Close the belt side of a welding robot's forearm against dust and spatter. Datum: the wrist's tilt axis, x toward the elbow, z up, heights outward from the casting's flat rim.

The rim's outline is tangent arcs (x, z, radius; minus is hollow): (0, 0, 42.5), (72, ∓437, −400), (146, ∓10, 30), (165, ∓26, 8). M3 threads lie in the rim at (65, ±32.5) and (167, ±29). A fifth, at (−34.25, 0), is in a flange 6 mm below the rim.

A belt runs inside from (0, 0) to (117, 0). Its wrist pulley, 32 mm across, stands 8.5 mm above the rim, and the motor shaft at the other end 8 mm. A sponge seal on the rim works at 1 mm thick and pushes back with 0.13 N per mm of edge. It carries no other load. 200 a year.

The pulley sets the depth. The inner face lies 9.8 mm above the rim, 1.3 mm clear of it, and a 2.2 mm wall brings the outside to 12 mm.

At 200 a year a mould would not pay, so the cover is printed in PA12 powder, which also gives the bosses and sunk screw seats for nothing. The edge follows the casting's outline. The sides rise almost straight for 3 mm, then slope in to a smaller top, which still spans both pulleys.

The cover's edge stands 1 mm off the casting. At the four rim screws a 5.5 mm foot bridges that gap, so tightening can't crush the sponge further. The fifth screw has no rim under it, so a 6.4 mm pillar reaches down to the flange. Screw heads sit in 6.2 mm pockets, 2.5 mm above the rim.

The model, in CadQuery:

```python
"""Left forearm cover. The origin lies on the wrist's tilt axis, in the forearm's middle plane; the casting's rim is at y = -52, and outward is -y."""

import math
import cadquery as cq

COVER_WALL = 2.5
SPONGE = 1
COVER_FOOT = 5.5
BELT_SIDE = 52
FOREARM_FACE = 64
FOREARM_R = 42.5
FOREARM = [(0, 0, FOREARM_R), (72, -437, -400), (146, -10, 30), (165, -26, 8), (165, 26, 8), (146, 10, 30), (72, 437, -400)]
FOREARM_TOP = [(0, 0, 23), (72, -419.5, -400), (138, -16, 5), (142, -16, 4), (142, 16, 4), (138, 16, 5), (72, 419.5, -400)]
FOREARM_SCREWS = [(-34.25, 0), (65, 32.5), (65, -32.5), (167, 29), (167, -29)]  # the first goes into the flange below the rim
WRIST = dict(floor=42, flange=(75, 4))


def side(y):
    """The workplane at y that looks toward -Y."""
    return cq.Workplane("XZ", origin=(0, y, 0))


def bends(corners, inset=0):
    """For each corner circle: where the outline meets it, the middle of its arc, and where it leaves."""
    rings, normals, found = [(u, v, r - inset) for u, v, r in corners], [], []
    for (ua, va, ra), (ub, vb, rb) in zip(rings, rings[1:] + rings[:1]):
        length = math.hypot(ub - ua, vb - va)
        normals.append(math.atan2(vb - va, ub - ua) - math.acos((ra - rb) / length))
    for (u, v, r), before, after in zip(rings, normals[-1:] + normals, normals):
        turn = after - before
        turn = turn % math.tau if r > 0 else -(-turn % math.tau)
        found.append([(u + r * math.cos(a), v + r * math.sin(a)) for a in (before, before + turn / 2, before + turn)])
    return found


def outline(y, corners, inset=0):
    arcs = bends(corners, inset)
    sketch = side(y).moveTo(*arcs[0][0])
    for i, (start, middle, end) in enumerate(arcs):
        if i:
            sketch = sketch.lineTo(*start)
        sketch = sketch.threePointArc(middle, end)
    return sketch.close().val()


def forearm_cover_form(seat, wall=0):
    """The cover's outside or, with wall, the room inside it; seat is how far the casting's rim lies from y = 0."""
    rim, face = seat + SPONGE, FOREARM_FACE - wall
    sections = [
        outline(-rim + (1 if wall else 0), FOREARM, wall),
        outline(-rim - 3 + wall * 0.8, FOREARM, wall + 0.05 if wall else 0.05),
        outline(-face, FOREARM_TOP, wall / 4),
    ]
    form = cq.Workplane(obj=cq.Solid.makeLoft(sections, True))
    if not wall:
        form = form.faces("<Y").edges().fillet(3.5)
    return form


rim = BELT_SIDE + SPONGE
front = WRIST["floor"] + WRIST["flange"][1]  # this screw goes into the flange below the rim
screw_seat = rim + 1.5

form = forearm_cover_form(BELT_SIDE)
room = forearm_cover_form(BELT_SIDE, COVER_WALL - 0.3)

# A shell with a boss and a sunk seat for each screw
bosses = side(-rim).pushPoints(FOREARM_SCREWS).circle(4.6).extrude(40).intersect(form)
long_foot = side(-front).pushPoints(FOREARM_SCREWS[:1]).circle(3.2).extrude(rim - front + 0.5)
feet = side(-rim + SPONGE).pushPoints(FOREARM_SCREWS[1:]).circle(COVER_FOOT / 2).extrude(SPONGE + 0.5)
holes = side(-screw_seat + 20).pushPoints(FOREARM_SCREWS).circle(1.7).extrude(21)
heads = side(-screw_seat).pushPoints(FOREARM_SCREWS).circle(3.1).extrude(40)

result = form.cut(room).union(bosses).union(long_foot).union(feet).cut(holes).cut(heads)
```
